Twelve coils are wound round the teeth of a servo stator. At the front end of the core, one piece must keep the wire off the steel and stop the turns from sliding. Datum: the core's end face, on the axis, first tooth at 0°; mm.

- Teeth: 11 wide, from radius 39 at the back of the shoes to 54 at the yoke. Bore radius 37.
- Core holes: three, 2.5 across, radius 57.5, at 0°, 120°, 240°.
- Coils: 1.06 wire, built up 3.5 at radius 40 and 7.1 at the yoke.
- Slot liners, 0.25 thick, cover the slots' steel and the backs of the shoes, and stand 2 out of the core.
- Slot wedges, 0.8 thick, lie behind the liners on the shoes and stand 8 out of the core.
- Housing bore 122.
- Free height: 9.5 inside radius 50, 14 outside it.
- Class F, 155 °C, 220 V; impregnated with varnish.
- It must stay put while the needle pulls the wire.

Yearly need: 20,000.

One ring for all twelve teeth means a single part to press on before winding. PPS-GF40 bears 155 °C and moulds in thin walls.

The ring is 119 mm across and 2 mm thick. Over each tooth stands a saddle 3 mm high, its edges rounded to 1 mm so that the wire bends without damage. The walls follow the coil: 7 mm high toward the bore, where 3 + 3.5 = 6.5 mm of saddle and wire stand, and 12 mm at the yoke, where it is 10.1 mm. The inner wall starts at radius 37.5, clear of the bore.

A block in front of the inner wall keeps the first turn at radius 40.1, off the shoe, which leaves room for the wedge. Three pegs, 2.59 mm across and 4 mm long, press into the 2.5 mm holes and hold the ring against the pull of the wire; their tips are chamfered to start.

CAD program (FreeCAD, mm):

```python
"""Tooth insulator."""

import FreeCAD as App
import Part
from FreeCAD import Vector
from math import cos, radians, sin, sqrt, tan

SLOTS = 12
TOOTH_W = 11
SHOE_BACK = 39
YOKE_FACE = 54
YOKE_R = 10
HALF_SLOT = 180 / SLOTS
PEG_AT, PEG_HOLE, PEG_FIT, PEG_L, PEGS = 57.5, 2.5, 0.09, 4, 3
INSULATOR_D, INSULATOR_T, SADDLE_H, SADDLE_R = 119, 2, 3, 1
INNER_WALL_T, INNER_WALL_W, INNER_WALL_H = 1.5, 17, 7
OUTER_WALL_T, OUTER_WALL_W, OUTER_WALL_H = 2, 22, 12
LINER_T = 0.25
WEDGE_T = 0.8
COIL_FACE = SHOE_BACK + LINER_T + WEDGE_T + 0.05

Z_AXIS = Vector(0, 0, 1)


def polar(r, angle):
    return r * cos(radians(angle)), r * sin(radians(angle))


def outline(points, inset, z):
    """A closed wire inside a counterclockwise, right-angled outline; the third number rounds that corner."""
    corners = []
    for i, (x, y, radius) in enumerate(points):
        p = Vector(x, y, z)
        before = points[i - 1]
        after = points[(i + 1) % len(points)]
        u = (p - Vector(before[0], before[1], z)).normalize()
        v = (Vector(after[0], after[1], z) - p).normalize()
        turn = 1 if u.cross(v).z > 0 else -1    # -1 at an inner corner
        p = p + (v - u) * (turn * inset)
        r = radius - turn * inset
        centre = p + (v - u) * r
        corners.append((p - u * r, centre + (u - v) * (r / sqrt(2)), p + v * r))
    edges = []
    for i, (start, middle, end) in enumerate(corners):
        edges.append(Part.Arc(start, middle, end).toShape())
        edges.append(Part.LineSegment(end, corners[(i + 1) % len(corners)][0]).toShape())
    return Part.Wire(edges)


def tapered(points, height, inset=0):
    """A wall on z = 0 whose sides lean in by 1 degree."""
    return Part.makeLoft([outline(points, inset, 0), outline(points, height * tan(radians(1)), height)], True, True)


def tooth_saddle():
    """Saddle and two cheeks for one end of a coil; z = 0 lies on the core, the tooth runs along X."""
    half = TOOTH_W / 2
    body = Part.makeBox(YOKE_FACE - SHOE_BACK + 1, TOOTH_W, SADDLE_H, Vector(SHOE_BACK - 0.5, -half, 0))
    body = body.makeFillet(SADDLE_R, [e for e in body.Edges
                                      if abs(e.CenterOfMass.z - SADDLE_H) < 1e-4
                                      and abs(abs(e.CenterOfMass.y) - half) < 1e-4])

    back, w = SHOE_BACK - INNER_WALL_T, INNER_WALL_W / 2
    step = half - SADDLE_R    # keeps the wire off the shoe, which leaves room for the wedge's head
    inner = tapered([
        (back, -w, 0.5), (SHOE_BACK, -w, 0.5),
        (SHOE_BACK, -step, 0), (COIL_FACE, -step, 0.4),
        (COIL_FACE, step, 0.4), (SHOE_BACK, step, 0),
        (SHOE_BACK, w, 0.5), (back, w, 0.5),
    ], INNER_WALL_H, 0.001)    # the inner corners need a trace of radius to start from

    front, w = YOKE_FACE + OUTER_WALL_T, OUTER_WALL_W / 2
    outer = tapered([(YOKE_FACE, -w, 0.5), (front, -w, 0.5), (front, w, 0.5), (YOKE_FACE, w, 0.5)], OUTER_WALL_H)
    return body.multiFuse([inner, outer]).removeSplitter()


saddle = tooth_saddle()

corners = [Vector(*polar(YOKE_FACE / cos(radians(HALF_SLOT)), (2 * k + 1) * HALF_SLOT), 0) for k in range(SLOTS)]
opening = Part.Face(Part.makePolygon(corners + [corners[0]])).extrude(Vector(0, 0, INSULATOR_T))
opening = opening.makeFillet(YOKE_R, [e for e in opening.Edges if abs(e.CenterOfMass.z - INSULATOR_T / 2) < 1e-4])
part = Part.makeCylinder(INSULATOR_D / 2, INSULATOR_T).cut(opening)

saddles = [saddle.rotated(Vector(0, 0, 0), Z_AXIS, k * 360 / SLOTS) for k in range(SLOTS)]
pegs = [Part.makeCylinder((PEG_HOLE + PEG_FIT) / 2, PEG_L, Vector(*polar(PEG_AT, k * 360 / PEGS), -PEG_L))
        for k in range(PEGS)]
part = part.multiFuse(saddles + pegs).removeSplitter()
part = part.makeChamfer(0.4, [e for e in part.Edges if abs(e.CenterOfMass.z + PEG_L) < 1e-4])

result = part
Part.show(result)
```
